Fume and spatter rise from a laser weld toward the head's protective window. This block sits in between and lets a sheet of air cross the beam. Its datum is the joint above it, on the beam's axis.

- Above: M4 threads on a 40 mm square, and two 4 mm dowels at ±24 mm.
- Below, at 60 mm: a 32 mm square nozzle holder, with M4 screws on a 19 mm square and two 4 mm dowels at ±12 mm.
- The beam is a cone, at most 10 mm wide at the top.
- An air jet plugs in from one side, square to the line of the dowels, its middle 18 mm down. Its tongue is 28.86 × 11.86 mm with round corners and reaches in 17 mm. Toward the tip its underside is stepped back by 0.13 mm, and the jet blows through a 0.2 mm slit between this step and the floor of the opening. Two M4 screws hold it, ±11 mm sideways and 11 mm above its middle.
- The air must leave freely on the opposite side.
- 300 a year.

Brass suits this place: spatter sticks to it poorly, and it mills fast and cleanly. The block is 56 mm square and 60 mm high, with a 16 mm bore that leaves 3 mm round the widest beam.

A window of 29 × 12 mm runs right through, its middle 18 mm below the top. The jet plugs one end and the air leaves at the other. Under the centred tongue 0.07 mm stays free, which with the 0.13 mm step makes the slit of 0.2 mm. The tongue's play can shift that by 0.07 mm either way, so a 0.2 mm feeler, put in from the open end, must set the slit while the jet is screwed on. Milling from both sides keeps the cutter short, and the 4.5 mm corner radii suit a stout one. An equal window 22 mm lower lets rising fume out before it reaches the air sheet.

Four M4 screws pass up beside the windows in 8 mm counterbores, 48 mm deep. Only 1.5 mm of wall remains there, so the windows cannot be wider.

The upper dowels enter a hole and a slot, which forgives their pitch. The nozzle holder gets its own threads and dowel holes underneath.

The model, in build123d:

```python
"""Air knife. The origin lies on the beam's axis, 262 over the joint above the block; z points up, and the air jet plugs in from +Y."""

import math
from collections import namedtuple
from build123d import *

LEAD_IN = 0.5
DOWEL_FLOAT = 0.3  # the second dowel of a pair has so much room in its slot, toward the first and away from it
PIPE = 9.73  # G1/8
PITCH = {3: 0.5, 4: 0.7, 5: 0.8, 6: 1, 8: 1.25, PIPE: 0.907, 10: 1.5, 12: 1.75, 14: 2, 16: 2, 33: 2}
CLEAR = {3: 3.4, 4: 4.5, 5: 5.5, 6: 6.6, 8: 9, 10: 11, 12: 13.5, 14: 15.5, 16: 18}
CENTRE = ((0, 0),)
CUT = Mode.SUBTRACT


def top(z, x=0, y=0):
    return Plane((x, y, z), (1, 0, 0), (0, 0, 1))


def under(z, x=0, y=0):
    return Plane((x, y, z), (1, 0, 0), (0, 0, -1))


def near(y, x=0, z=0):
    return Plane((x, y, z), (1, 0, 0), (0, -1, 0))


def far(y, x=0, z=0):
    return Plane((x, y, z), (1, 0, 0), (0, 1, 0))


def square_of(w, h=None):
    return [(a * w / 2, b * (h or w) / 2) for a, b in ((1, 1), (-1, 1), (-1, -1), (1, -1))]


def pair_of(w):
    return [(-w / 2, 0), (w / 2, 0)]


def outline(corners, radius=0):
    """A polygon of (u, v) or (u, v, corner radius)."""
    if sum(a[0] * b[1] - a[1] * b[0] for a, b in zip(corners, [*corners[1:], corners[0]])) < 0:
        corners = corners[::-1]
    points, turns = [Vector(*c[:2]) for c in corners], []
    for corner, before, p, after in zip(corners, [points[-1], *points], points, [*points[1:], points[0]]):
        r, a, b = corner[2] if len(corner) > 2 else radius, (before - p).normalized(), (after - p).normalized()
        half = math.radians(a.get_angle(b)) / 2
        turns.append([p + a * r / math.tan(half), p + (a + b).normalized() * (r / math.sin(half) - r), p + b * r / math.tan(half)] if r else [p])
    edges = []
    for turn, following in zip(turns, [*turns[1:], turns[0]]):
        edges += [Edge.make_three_point_arc(*turn)] if len(turn) > 1 else []
        edges += [Edge.make_line(turn[-1], following[0])] if (following[0] - turn[-1]).length > 1e-6 else []
    return Face(Wire(edges))


def bevelled(w, h, corner):
    a, b = w / 2, h / 2
    return outline([(a, b - corner), (a - corner, b), (corner - a, b), (-a, b - corner), (-a, corner - b), (corner - a, -b), (a - corner, -b), (a, corner - b)])


def stadium(u0, u1, r):
    with BuildSketch() as sketch:
        with Locations(((u0 + u1) / 2, 0)):
            SlotCenterToCenter(u1 - u0, 2 * r)
    return sketch.sketch.face()


def prism(plane, face, z0, z1, mode=Mode.ADD, draft=0):
    """Extrudes a face from z0 to z1 over a plane."""
    extrude(plane.offset(z0) * face, abs(z1 - z0), plane.z_dir * (z1 - z0), taper=draft, mode=mode)


def disc(plane, d, z0, z1, mode=Mode.ADD, at=CENTRE):
    with Locations(plane.offset(z0)), Locations(*at):
        Cylinder(d / 2, z1 - z0, align=(Align.CENTER, Align.CENTER, Align.MIN), mode=mode)


Holes = namedtuple("Holes", "name kind face d depth at fine", defaults=[CENTRE, 0])


def pitch_of(h):
    return h.fine or PITCH[h.d]


def hole_and_slot(name, face, d, depth, at):
    """Takes two dowels that lie along the face's first axis: the reamed hole locates the piece, and the slot clocks it."""
    return [Holes(f"{name} hole", "dowel", face, d, depth, at[:1]), Holes(f"{name} slot", "slot", face, d, depth, at[1:])]


def dowel_slots(h):
    return [Pos(*at) * stadium(-DOWEL_FLOAT, DOWEL_FLOAT, h.d / 2) for at in h.at]


def machine(table):
    """Cuts a piece's hole table."""
    for h in table:
        if h.kind == "slot":
            for slot in dowel_slots(h):
                prism(h.face, slot, -h.depth, 0, CUT)
            continue
        disc(h.face, h.d, -h.depth, 0, CUT, h.at)
        if h.kind == "tap":
            disc(h.face, round(h.d - pitch_of(h), 1), -h.depth - 2 * pitch_of(h), 0, CUT, h.at)
        if h.kind == "way":
            with Locations(-h.face.offset(-h.depth)):
                Cone(h.d / 2, 0, 0.3 * h.d, align=(Align.CENTER, Align.CENTER, Align.MIN), mode=CUT)
        if h.kind in ("seat", "mouth", "sink"):
            lead = 0.53 * h.d if h.kind == "sink" else LEAD_IN
            with Locations(h.face), Locations(*h.at):
                Cone(h.d / 2, h.d / 2 + lead, lead, align=(Align.CENTER, Align.CENTER, Align.MAX), mode=CUT)


Block = namedtuple("Block", "outline z0 z1 holes")


def make_block(block):
    with BuildPart() as piece:
        prism(Plane.XY, block.outline, block.z0, block.z1)
        machine(block.holes)
    return piece.part


HEAD_Z = {"collimator": 75, "scanner": 25, "focus": -125, "nozzle": -185, "air knife": -262, "holder": -322, "tube": -372, "tip": -500}  # top of each
KNIFE_BOLTS = square_of(40)
HOLDER_BOLTS = square_of(19)
STACK_DOWELS = {joint: pair_of(24 if joint == "holder" else 48) for joint in ("scanner", "focus", "nozzle", "air knife", "holder")}
KNIFE, KNIFE_SLOTS = 56, (-280, -302)


def stack_dowels(face, joint):
    """The dowel holes of a joint. The upper joint's dowels stand in the block above, the lower joint's in this one."""
    return Holes("dowel holes", "dowel", face(HEAD_Z[joint]), 4, 5 if face is top else 5.5, STACK_DOWELS[joint])


def on_stack_dowels(face, joint):
    """The block that goes on them has a hole and a slot."""
    h = stack_dowels(face, joint)
    return hole_and_slot("dowel", h.face, h.d, h.depth, h.at)


JET_FACE, JET_SCREWS = far(KNIFE / 2, 0, KNIFE_SLOTS[0]), [(-11, -11), (11, -11)]
AIR_KNIFE = Block(bevelled(KNIFE, KNIFE, 5), HEAD_Z["holder"], HEAD_Z["air knife"], [
    Holes("beam way", "drill", top(HEAD_Z["air knife"]), 16, 60),
    Holes("counterbores", "counterbore", under(HEAD_Z["holder"]), 8, 48, KNIFE_BOLTS),
    Holes("screw holes", "drill", top(HEAD_Z["air knife"]), CLEAR[4], 12, KNIFE_BOLTS),
    Holes("holder threads", "tap", under(HEAD_Z["holder"]), 4, 9, HOLDER_BOLTS),
    *on_stack_dowels(top, "air knife"), stack_dowels(under, "holder"),
    Holes("air jet threads", "tap", JET_FACE, 4, 10, JET_SCREWS)])


def knife_slot(play=0):
    return outline(square_of(29 - play, 12 - play), 4.5 - play / 2)  # round corners


with BuildPart() as knife:
    add(make_block(AIR_KNIFE))
    for z in KNIFE_SLOTS:
        prism(near(0, 0, z), knife_slot(), -KNIFE / 2, KNIFE / 2, CUT)

result = knife.part
```
